Eight cables and hoses pass through the hollow reducer of a robot's forearm axis, and this sleeve, fixed to the forearm, keeps them off the input, which spins at up to 4900 rpm. From the reducer's output face, the input and its pulley have a Ø21 bore and end 58.5 mm behind; the forearm ahead has a recess Ø38 × 3 deep, then a Ø34 hole up to 8 mm. The sleeve's free end stands in a Ø33 hole 69.5 to 73.5 mm behind, where a plastic mouthpiece snaps on (socket Ø19.1 × 6 deep, then a Ø18.3 bead 2 mm wide); the cables may lean on that end with 50 N, and 400 are needed a year.

With a Ø21 bore to pass, every tenth of wall counts. A tube of Ø19 by Ø17 leaves 1 mm to the spinning input and room for the eight lines. In plastic, 50 N at the end of 73 mm would bend it by F·L³/3EI, about 1 mm, and by 0.7 mm where the pulley ends. Under a steady load plastic creeps to about twice that, and it would touch. In stainless steel the same tube bends by less than 0.02 mm. I choose 303, which turns cleanly.

The neck is Ø34.05, a 0.05 mm press in the forearm's hole, and a Ø37.5 collar stops it in the recess. The forward mouth is rounded to a 5 mm radius, where the cables bend away.

A groove, Ø18.2 and 2.5 mm wide, begins 5.9 mm from the free end and takes the mouthpiece's bead; 0.6 mm of wall remains there. The sleeve is tumbled so that no edge cuts a cable.

The part in build123d (millimetres):

```python
"""J4 sleeve."""

import math
from collections import namedtuple
from build123d import *

LEAD = 0.5  # lead-in of seats and spigots
WIDE_PLAY = 0.2
PRESS = 0.05
Sleeve = namedtuple("Sleeve", "d bore length seat_d seat_l collar_d")  # lines a hollow reducer; its collar is shut in between output and link
SLEEVE4 = Sleeve(19, 17, 73, 34, 8, 38)
SLEEVE_COLLAR, SLEEVE_BELL = 3, 5
BUSH_SOCKET = (19.1, 6)
BUSH_GROOVE = (18.2, 2.5)
PORT_THREAD = 12
THREAD_PITCH = {3: 0.5, 4: 0.7, 5: 0.8, 6: 1, PORT_THREAD: 1}


def turned(profile):
    """The half section of a round piece, from points (diameter, z)."""
    return Face(Wire.make_polygon([(d / 2, 0, z) for d, z in profile]))


BLIND_EXTRA, POINT = 3, math.tan(math.radians(20))  # pitches drilled beyond a blind thread; slope of a carbide drill's point


def mouths(row, lift=0.0):
    return [Location(Plane(p + row.out * lift, z_dir=row.out)) for p in row.points]


def pilot_of(row):
    """Diameter and depth of the drill under a blind thread or a reamed hole."""
    if row.kind == "dowel":
        return round(row.d - 0.2, 1), row.depth + 1.5
    return round(row.d - THREAD_PITCH[row.d], 1), row.depth + BLIND_EXTRA * THREAD_PITCH[row.d]


def cutters(*rows):
    """The room that rows of holes take."""
    solids = []
    for row in rows:
        profile = [(row.d, 0), (row.d, -row.depth), (0, -row.depth)]
        if row.kind in ("tap", "dowel"):
            d, depth = pilot_of(row)
            profile[-1:] = [(d, -row.depth), (d, -depth), (0, -depth - d / 2 * POINT)]
        if row.kind == "seat":
            profile[:1] = [(row.d + 2 * LEAD, 0), (row.d, -LEAD)]
        tool = Solid.revolve(turned([(0, 0), *profile]), 360, Axis.Z)
        solids += [place * tool for place in mouths(row)]
    return solids


def machine(table):
    """Cuts a table of holes into the piece that is being built, one row at a time."""
    for row in table.values():
        add(cutters(row), mode=Mode.SUBTRACT, clean=False)


def round_piece(profile, table=None, bells=()):
    """Bells are mouths of its bore that are rounded for cables: diameter, z and radius."""
    with BuildPart() as piece:
        revolve(turned(profile), Axis.Z)
        for d, z, radius in bells:
            fillet([e for e in piece.edges().filter_by(GeomType.CIRCLE) if abs(2 * e.radius - d) + abs(e.arc_center.Z - z) < 1e-3], radius)
        machine(table or {})
    return piece.part


def sleeve_head(sleeve, neck, low):
    """Collar and neck; z = 0 lies on the reducer's output."""
    collar, high, top = sleeve.collar_d - 0.5, low + SLEEVE_COLLAR - WIDE_PLAY, sleeve.seat_l
    return [(sleeve.d, low), (collar, low), (collar, high), (neck, high), (neck, top - 1), (neck - 1, top)]


SLEEVE4_PROFILE = [(SLEEVE4.bore, -SLEEVE4.length), (SLEEVE4.d - 1, -SLEEVE4.length), (SLEEVE4.d, 1 - SLEEVE4.length), *sleeve_head(SLEEVE4, SLEEVE4.seat_d + PRESS, WIDE_PLAY),
                   (SLEEVE4.bore, SLEEVE4.seat_l)]
GROOVE_FROM = BUSH_SOCKET[1] - 0.1

with BuildPart() as sleeve:
    add(round_piece(SLEEVE4_PROFILE, bells=[(SLEEVE4.bore, SLEEVE4.seat_l, SLEEVE_BELL)]))
    with BuildSketch(Plane.XY.offset(GROOVE_FROM - SLEEVE4.length)):
        Circle(SLEEVE4.d)
        Circle(BUSH_GROOVE[0] / 2, mode=Mode.SUBTRACT)
    extrude(amount=BUSH_GROOVE[1], mode=Mode.SUBTRACT)

result = sleeve.part
```
